Design the floor of the lower buffer tank in a bench electrophoresis cell. It also carries the rest of the cell.

Measure from its centre, x lengthwise.
- Tank walls stand on top, with outer faces 360 x 130 mm apart. At each end they step back 26 mm over the middle 58 mm.
- At x = ±190, y = 0 a post stands in a 35 mm sleeve. An M6 x 25 screw holds the post from below, with a 12 mm washer 1.6 thick and a head 3.3 high. It needs 12 mm of thread in the post.
- Four stick-on feet, 16 mm across and 8 high, sit at x = ±158, y = ±54.

The filled cell weighs 6.7 kg. One post may see about 75 N: half that weight, and a 40 N push on the lid. The floor holds TBE buffer at 4 to 50 °C and is washed with mild detergent. Keep within 500 x 170 mm. We need 300 a year.

The floor has to hold buffer, carry the walls and take two posts that stand outside the liquid. I rout it in one piece from 8 mm cast acrylic, which stands the buffer and lets the walls and sleeves be solvent-cemented on.

The plan is a 360 x 130 mm rectangle under the walls, with a lug at each end that brings the length to 424 mm. The lugs are 52 mm wide, so 8.5 mm is left on each side of a sleeve. Their inside corners have an 8 mm radius, which a 10 mm cutter can follow.

The 6.6 mm screw holes lie in the lugs, so no hole goes through the wet floor. Washer and head hang 4.9 mm below, which the 8 mm feet clear. The screw keeps 25 - 8 - 1.6 = 15.4 mm in the post.

Even if only the lug's width worked over the 32 mm from post to foot, the stress would be 75 x 32/(52 x 8²/6) = 4.3 MPa, which is low for acrylic.

CAD program (build123d, mm):

```python
"""Base."""

from build123d import *

BASE_L, BASE_W, BASE_T = 360, 130, 8
LUGS_L, LUG_W, LUG_R = 424, 52, 8
POST_X = 190
BASE_HOLE = 6.6

with BuildPart() as p:
    with BuildSketch() as plan:
        RectangleRounded(LUGS_L, LUG_W, LUG_R)
        Rectangle(BASE_L, BASE_W)
        fillet([v for v in plan.vertices() if abs(abs(v.X) - BASE_L / 2) + abs(abs(v.Y) - LUG_W / 2) < 0.1], LUG_R)
    extrude(amount=BASE_T)
    with Locations((-POST_X, 0), (POST_X, 0)):
        Hole(BASE_HOLE / 2)

result = p.part
```
